- Middle joint of a hollow drive shaft, about 1.1 m long, in a robot's forearm.
- Datum: the shaft's axis and this joint's middle.
- A plain drawn tube, 48 mm outside with a 4 mm wall, comes in from each side. The tubes are not accurate enough for any fit.
- A sealed ball bearing, 37 mm across and 4 mm wide, steadies a second shaft inside. It slides in blind along the tube's 40 mm bore, settles at the middle, and may drift 2 mm either way as the arm warms.
- The finished shaft is put in through a 60 mm bore.
- 35 N m at up to 3,000 rpm.
- 100 a year.

The tubes cannot hold a bearing, so this short piece carries the fit for them. It is turned and bored from 16MnCr5, left soft for welding, and only the seat is ground.

At 53 mm across, it passes the 60 mm bore with 3.5 mm to spare all round. Sockets 12 mm deep and 48.2 mm wide take the tubes, which are laser welded at the rims. The sleeve is 64 mm long, which puts each weld 25 mm from the ground seat, away from most of the heat.

The seat is 37 mm in diameter and 14 mm long, so a 4 mm bearing has 5 mm of drift each way. A cone on either side narrows from 40.6 mm and leads the bearing in.

The socket wall is 2.4 mm. At 35 N m its shear stress is only about 4 MPa.

The part in FreeCAD (millimetres):

```python
"""Outer shaft sleeve. The shaft's axis is Z, and the joint's middle lies at z = 490, not at the origin."""

import FreeCAD as App
import Part
from FreeCAD import Vector

STEADY_AT = 488
STEADY_W = 4
TUBE_D, TUBE_WALL = 48, 4
SOCKET_DEEP, SOCKET_PLAY, SLEEVE_L, SLEEVE_SEAT = 12, 0.2, 64, 14
STOCK, BORE = 53, 37


def turned(profile):
    """Revolves corners (radius, height) about the Z axis."""
    points = [Vector(r, 0, z) for r, z in profile]
    face = Part.Face(Part.makePolygon(points + points[:1]))
    return face.revolve(Vector(0, 0, 0), Vector(0, 0, 1), 360)


STEADY_MID = STEADY_AT + STEADY_W / 2


def tube_end(side):
    """Where the rear (-1) or the front tube (1) ends in the sleeve."""
    return STEADY_MID + side * (SLEEVE_L / 2 - SOCKET_DEEP)


def socket(floor, side):
    """The corners of a tube's socket from its floor to its rim."""
    r, rim = (TUBE_D + SOCKET_PLAY) / 2, floor + side * SOCKET_DEEP
    return [(r, floor), (r, rim - side * 0.3), (r + 0.3, rim)]


def sleeve_shape():
    """A cone leads the steady bearing from the tube into its seat."""
    start, end, edge = STEADY_MID - SLEEVE_L / 2, STEADY_MID + SLEEVE_L / 2, 0.3
    outside = [(STOCK / 2 - edge, start), (STOCK / 2, start + edge),
               (STOCK / 2, end - edge), (STOCK / 2 - edge, end)]
    rear, front = ([(BORE / 2, STEADY_MID + side * SLEEVE_SEAT / 2),
                    (TUBE_D / 2 - TUBE_WALL + 0.3, tube_end(side)),
                    *socket(tube_end(side), side)] for side in (-1, 1))
    return outside, rear[::-1] + front


outside, inside = sleeve_shape()
result = turned(outside + inside[::-1])
Part.show(result)
```
